A desk's keypad shows its height in three lit digits. They need a clear cover that fills the opening in the keypad's face. 2,000 a year.

Datum: the keypad's outer face, z = 0, on the opening's centre.
- Opening: 26.2 × 13.2, corner radius 1.6, in a 1.8 mm plastic wall.
- The cover must finish flush with the face, as fingers wipe across it.
- Behind the wall there is room for 30 × 17, and the circuit board's face is at z = −6.8.
- It goes in from behind, before the board.

Expect fingernails, office cleaner and now and then a thumb pushed in with 50 N. When the digits are off, the display should look plain dark.

Polycarbonate is clear and tough enough for a thumb, and a dark tint hides the digits until they light. It is injection-moulded in one piece.

The front block is 26 × 13, which leaves 0.1 a side in the opening, and 1.8 thick, so its face ends flush. Behind the wall a flange of 29 × 16 × 1 stands out 1.5 all round. It sets the depth and gives the glue a hidden place. It stays inside the 30 × 17 room, and 4 mm is left in front of the board.

A push loads the glue in tension: 50 N over about 118 mm² is 0.4 MPa, which a plastics adhesive holds.

Both steps taper by 0.6° away from the plane where they meet, so the mould opens there without slides. The gate sits on the flange's edge, out of sight.

The part in FreeCAD (millimetres):

```python
"""Display window."""

import math

import FreeCAD as App
import Part
from FreeCAD import Vector

KEYPAD_WALL = 1.8
DISPLAY = (26, 13)


def grown(size, by):
    return size[0] + by, size[1] + by


def rounded(size, r, z):
    """The outline of a rectangle with round corners, at height z."""
    x, y = size[0] / 2 - r, size[1] / 2 - r
    centers = [(x, y), (-x, y), (-x, -y), (x, -y)]
    arcs = [
        Part.makeCircle(r, Vector(cx, cy, z), Vector(0, 0, 1), 90 * i, 90 * (i + 1))
        for i, (cx, cy) in enumerate(centers)
    ]
    edges = []
    for arc, following in zip(arcs, arcs[1:] + arcs[:1]):
        start = arc.valueAt(arc.LastParameter)
        end = following.valueAt(following.FirstParameter)
        edges += [arc, Part.makeLine(start, end)]
    return Part.Wire(edges)


def drafted(size, r, z0, z1, draft=0.6):
    """A block with round corners that narrows from z0 toward z1."""
    inset = abs(z1 - z0) * math.tan(math.radians(draft))
    return Part.makeLoft(
        [rounded(size, r, z0), rounded(grown(size, -2 * inset), r - inset, z1)],
        True,  # solid
        True,  # ruled
    )


result = drafted(DISPLAY, 1.5, -KEYPAD_WALL, 0).fuse(
    drafted(grown(DISPLAY, 3), 1.5, -KEYPAD_WALL, -KEYPAD_WALL - 1)  # glue flange
).removeSplitter()
Part.show(result)
```
